Under the turning deck of a robot's base, three cables lie side by side in a loop. The tray hangs from the deck, turns with it and carries the loop's upper run. Radii are from the turning axis, angles from one line through it.

- Hung 60 mm below the deck on three spacers, 10 mm across, from M5 threads at radius 125 and 36°, 81° and 126°.
- Cables: a band 44 mm wide at mean radius 154, weighing under 20 N.
- Two clamp blocks, 60 mm radially by 24, stand on top at 55° and 108°. Each has two M4 screws at radii 128.5 and 179.5.
- Fixed screw heads reach radius 110 and rise to 62 mm below the deck.
- The fixed drum wall is at radius 188.
- Turns ±170°. 300 needed yearly.

The tray must pass between fixed screw heads and a fixed wall. Its inner edge is at radius 118, 8 mm outside the heads, which stand slightly higher than its underside. The outer edge is at 184: that just carries the 60 mm clamps and leaves 4 mm to the wall.

It is a sector and not a full ring, from 28° to 134°, because the cables bend down past its end to the loop's lower run, and a full ring would bar their way. Only that arc has clamps and hanging points. Its ends reach 8° past the outer screws, and the corners are rounded by 6 mm.

The rounded corners don't guard the cables, which cross the straight ends between radii 132 and 176 and can sag onto them. Left as the laser cuts them, these ends would have sharp edges that can cut the cables. The upper and lower edges are therefore rounded by 1 mm before plating, all round the outline, so that the rounding nowhere stops in a step. The clamps' outermost millimetre overhangs it, but their outer screws stand 3.5 mm inside it, on the flat.

S235 sheet, 3 mm thick, is laser-cut, rounded along its outline with a radius cutter and zinc-plated. The clamps' M4 holes are tapped in the sheet, with four turns of thread, enough for cables of under 20 N. The hanging holes are 5.5 mm.

The part in OpenSCAD (millimetres):

```openscad
// Loop tray.

$fn = 96;
eps = 0.01;

CLEAR_M5 = 5.5;
TAPPED_M4 = 4;  // threads are drawn at their major diameter

LOOP_R = 154;  // the loop of the trunks in the drum
CLAMP_ANGLES = [55, 108];  // its two clamps on the tray
TRUNK_CLAMP_SCREWS = 51;
TRAY = [236, 368];
TRAY_T = 3;
TRAY_ANGLES = [28, 134];
TRAY_CORNER = 6;
TRAY_ROUND = 1;  // on the outline's upper and lower edges: the trunks cross the tray's ends and can sag onto them
TRAY_SPOTS = [36, 81, 126];
TRAY_SPOTS_CIRCLE = 250;

ARC_STEPS = 120;  // along the tray's inner and outer edges
CORNER_STEPS = $fn / 4;
ROUND_STEPS = 12;

function polar(r, a) = [r * cos(a), r * sin(a)];

function arc(centre, r, start, end, steps, skip = 0) =
    [for (k = [skip : steps - skip]) centre + polar(r, start + (end - start) * k / steps)];

// The tray's outline, counterclockwise, drawn in by an inset.
function outline(inset) =
    let (
        inner = TRAY[0] / 2,
        outer = TRAY[1] / 2,
        start = TRAY_ANGLES[0],
        end = TRAY_ANGLES[1],
        r_in = inner + TRAY_CORNER,
        r_out = outer - TRAY_CORNER,
        a_in = asin(TRAY_CORNER / r_in),
        a_out = asin(TRAY_CORNER / r_out),
        r = TRAY_CORNER - inset
    )
    concat(
        arc(polar(r_out, start + a_out), r, start - 90, start + a_out, CORNER_STEPS),
        arc([0, 0], outer - inset, start + a_out, end - a_out, ARC_STEPS, skip = 1),
        arc(polar(r_out, end - a_out), r, end - a_out, end + 90, CORNER_STEPS),
        arc(polar(r_in, end - a_in), r, end + 90, end - a_in + 180, CORNER_STEPS),
        arc([0, 0], inner + inset, end - a_in, start + a_in, ARC_STEPS, skip = 1),
        arc(polar(r_in, start + a_in), r, start + a_in + 180, start + 270, CORNER_STEPS)
    );

// The plate without its holes, as a stack of outlines that follows the rounded edges.
module rounded_plate() {
    lower = [for (k = [0 : ROUND_STEPS])
        let (a = 90 * k / ROUND_STEPS)
        [TRAY_ROUND * (1 - sin(a)), TRAY_ROUND * (1 - cos(a))]];
    upper = [for (k = [ROUND_STEPS : -1 : 0]) [lower[k][0], TRAY_T - lower[k][1]]];
    layers = concat(lower, upper);
    n = len(outline(0));
    last = len(layers) - 1;

    polyhedron(
        points = [for (layer = layers) for (p = outline(layer[0])) [p[0], p[1], layer[1]]],
        faces = concat(
            [[for (j = [0 : n - 1]) j]],
            [[for (j = [n - 1 : -1 : 0]) last * n + j]],
            [for (i = [0 : last - 1]) for (j = [0 : n - 1])
                [i * n + j, (i + 1) * n + j, (i + 1) * n + (j + 1) % n]],
            [for (i = [0 : last - 1]) for (j = [0 : n - 1])
                [i * n + j, (i + 1) * n + (j + 1) % n, i * n + (j + 1) % n]]
        ),
        convexity = 4
    );
}

module hole(d, r, angle) {
    rotate([0, 0, angle])
        translate([r, 0, -eps])
            cylinder(d = d, h = TRAY_T + 2 * eps);
}

module loop_tray() {
    difference() {
        rounded_plate();

        for (angle = TRAY_SPOTS)
            hole(CLEAR_M5, TRAY_SPOTS_CIRCLE / 2, angle);

        for (angle = CLAMP_ANGLES, side = [-1, 1])
            hole(TAPPED_M4, LOOP_R + side * TRUNK_CLAMP_SCREWS / 2, angle);
    }
}

loop_tray();
```
